- Passes the drive torque of a rover's wheel from a central coupling to the wheel's rim part, and closes the hub's outer end.
- Datum: the wheel axis and the outer face of the hub's flange.
- Hub flange 118 mm across, on a printed drum with a 120 mm land. Three M5 screws on a 107 mm circle, at 60, 180 and 300°, go through the flange into the drum.
- Coupling: 40 mm across, level with the datum face, four M4 threads on a 30 mm circle from 45°.
- The motor shaft's end screw has a 7.6 mm head that stands 1.4 mm proud of the datum face, and turns with the wheel.
- Torque: 12 N m, 25 at peak. The wheel's weight goes another way.
- Open to stones and sand; 4 a year.

With no weight to carry, a flat disc is enough, and a laser cuts it from 6061 sheet, with only a small pocket in the middle left to mill.

It is 120 mm across, to cover the drum's land, and 3 mm thick. At 25 N m each coupling screw pushes with 25 / (4 × 0.015) = 417 N. On a 4 mm screw in 3 mm of plate that is 35 MPa, far below the alloy's yield. The rim screws see only 156 N each.

The holes are plain clearance, 5.5 mm for the three M5 and 4.5 mm for the four M4, so the screws clamp the stack, and their play lets the plate settle between hub and coupling before they are tightened. A 9 mm pocket in the middle of the inner face, 2 mm deep, lets the shaft's screw head stand inside the plate with 0.7 mm all round and 0.6 mm in front of it. A hole right through would save the milling, but sand would get in by the 0.7 mm gap to the coupling and the motor's shaft. The 1 mm of metal left over the pocket closes the hub.

CAD program (CadQuery, mm):

```python
"""Hub plate."""

import cadquery as cq

CLEAR = {3: 3.4, 4: 4.5, 5: 5.5, 6: 6.6, 8: 9, 10: 11}  # clearance holes
HUB_PLATE_D, HUB_PLATE_T, HUB_PLATE_PCD, COUPLING_PCD = 120, 3, 107, 30

plate = cq.Workplane("XY").circle(HUB_PLATE_D / 2).extrude(HUB_PLATE_T)

drum_screws = (
    cq.Workplane("XY")
    .polarArray(HUB_PLATE_PCD / 2, 60, 360, 3)
    .circle(CLEAR[5] / 2)
    .extrude(HUB_PLATE_T)
)
coupling_screws = (
    cq.Workplane("XY")
    .polarArray(COUPLING_PCD / 2, 45, 360, 4)
    .circle(CLEAR[4] / 2)
    .extrude(HUB_PLATE_T)
)
# pocket for the head of the shaft's end screw, blind to keep sand out
pocket = cq.Workplane("XY").circle(9 / 2).extrude(2)

result = plate.cut(drum_screws).cut(coupling_screws).cut(pocket)
```
